A robot's camera sits in a ball that tilts in a yoke, and the two need a cover that pans with them above a fixed 66 mm round head. From the pan axis and that head's top, the 58 mm ball, flat at 19.5 mm to each side, has its centre 32 mm up and looks forward through a 33 mm lens ring, from 20° down to straight up. The yoke is 61 mm across and offers two seats 5 mm up, at (−23, 14) and (23, −14), for 2.2 mm tapping screws from below; the ball's 12 mm bearing on the left (−x) and 3 mm motor shaft on the right (+x), each at 20.3 mm and beyond, lie in yoke slots that are open at the top and must be shut. It takes knocks when the robot falls, and 30 are made a year.

The lens sweeps from below level to straight up, so the cover is a dome split by a slot 37 mm wide, which clears the 33 mm lens ring. The slot runs through front and back, and its rounded bottom lies 5 mm above the head.

Outside, the dome carries on the head's 66 mm diameter and ends in a half-ellipse, with a 0.5 mm gap below for panning. Its 2 mm wall leaves a 62 mm bore that slides down over the 61 mm yoke.

Two inner lugs land on the yoke's seats and take the screws from below, so none shows. Ribs inside the dome shut the yoke's open slots, one just above the bearing and one reaching down to the motor's shaft, and keep both from rising. 

Lugs and ribs inside the dome would be awkward to mould, and 30 a year wouldn't repay the tool, so the dome is sintered in PA12, filled and painted. The slot's outer edges are rounded to 0.6 mm, and a fine seam marks the front. How it survives a fall is to be tested.

CAD program (CadQuery, mm):

```python
"""Dome. The origin lies on the pan axis, 33 mm below the head's top; y is forward and z up."""

import math

import cadquery as cq

HEAD_D = 66
FOOT_H = 8
RING_TOP = 33
DOME_Z = 59
DOME_RISE = 39
HEAD_SEAM = (0.5, 0.3)  # width and depth of the seam that runs down the front
BALL_Z = 65
SLOT_W = 37
SLOT_Z = 38
SLOT_EDGE = 0.6
CHEEK = (20.3, 23.8)
HEAD_WALL = 2.5
HEAD_BEARING = (8, 12, 3.5)
SMALL_SHAFT = (3, 2.5)  # D shaft of the small motors
DOME_SCREWS = [(-23, 14), (23, -14)]
PILOT_22 = 1.7


def dome_solid(inset):
    radius = HEAD_D / 2 - inset
    return (
        cq.Workplane("XZ")
        .moveTo(0, RING_TOP + 0.5)
        .lineTo(radius, RING_TOP + 0.5)
        .lineTo(radius, DOME_Z)
        .ellipseArc(radius, DOME_RISE - inset, 0, 90)
        .close()
        .revolve(360, (0, 0), (0, 1))
    )


# ribs that shut the yoke's slots
rib_x = (CHEEK[0] + CHEEK[1] - 1.2) / 2
rib_w = CHEEK[1] - 1.2 - CHEEK[0]
rib_z = BALL_Z + HEAD_BEARING[1] / 2 + 0.1
ribs = (
    cq.Workplane("XY", origin=(0, 0, rib_z))
    .pushPoints([(rib_x, 0), (-rib_x, 0)])
    .rect(rib_w, 10)
    .extrude(2 * DOME_Z - rib_z)
)
shaft_z = BALL_Z + SMALL_SHAFT[0] / 2 + 0.1
shaft_rib = (
    cq.Workplane("XY", origin=(rib_x, -0.25, shaft_z))
    .rect(rib_w, 2.1)
    .extrude(2 * DOME_Z - shaft_z)
)

screw_x, screw_y = DOME_SCREWS[0]
bosses = (
    cq.Workplane("XY", origin=(0, 0, RING_TOP + 5))
    .pushPoints([(1.15 * x, 1.15 * y) for x, y in DOME_SCREWS])
    .slot2D(
        0.3 * math.hypot(screw_x, screw_y) + 5.5,
        5.5,
        math.degrees(math.atan2(screw_y, screw_x)),
    )
    .extrude(7)
)
room = dome_solid(HEAD_WALL - 0.5).cut(ribs).cut(shaft_rib).cut(bosses)

slot_low = SLOT_Z + SLOT_W / 2
yoke_slot = (
    cq.Workplane("XZ")
    .center(0, (slot_low + 2 * DOME_Z) / 2)
    .slot2D(2 * DOME_Z - slot_low + SLOT_W, SLOT_W, 90)
    .extrude(HEAD_D, both=True)
)

seam = cq.Workplane("XY").box(
    HEAD_SEAM[0],
    HEAD_D / 2 + HEAD_SEAM[1],
    SLOT_Z + 1 - FOOT_H,
    centered=(True, False, False),
).translate((0, HEAD_D / 2 - HEAD_SEAM[1], FOOT_H))

pilots = (
    cq.Workplane("XY", origin=(0, 0, RING_TOP + 5))
    .pushPoints(DOME_SCREWS)
    .circle(PILOT_22 / 2)
    .extrude(6)
)

# the slot's outer rim is rounded while the dome is still solid
result = (
    dome_solid(0)
    .cut(yoke_slot)
    .edges("not |Y")
    .filter(lambda e: abs(e.Center().x) < SLOT_W / 2 + 0.5 and e.Center().z > RING_TOP + 2)
    .fillet(SLOT_EDGE)
    .cut(room)
    .cut(seam)
    .cut(pilots)
)
```
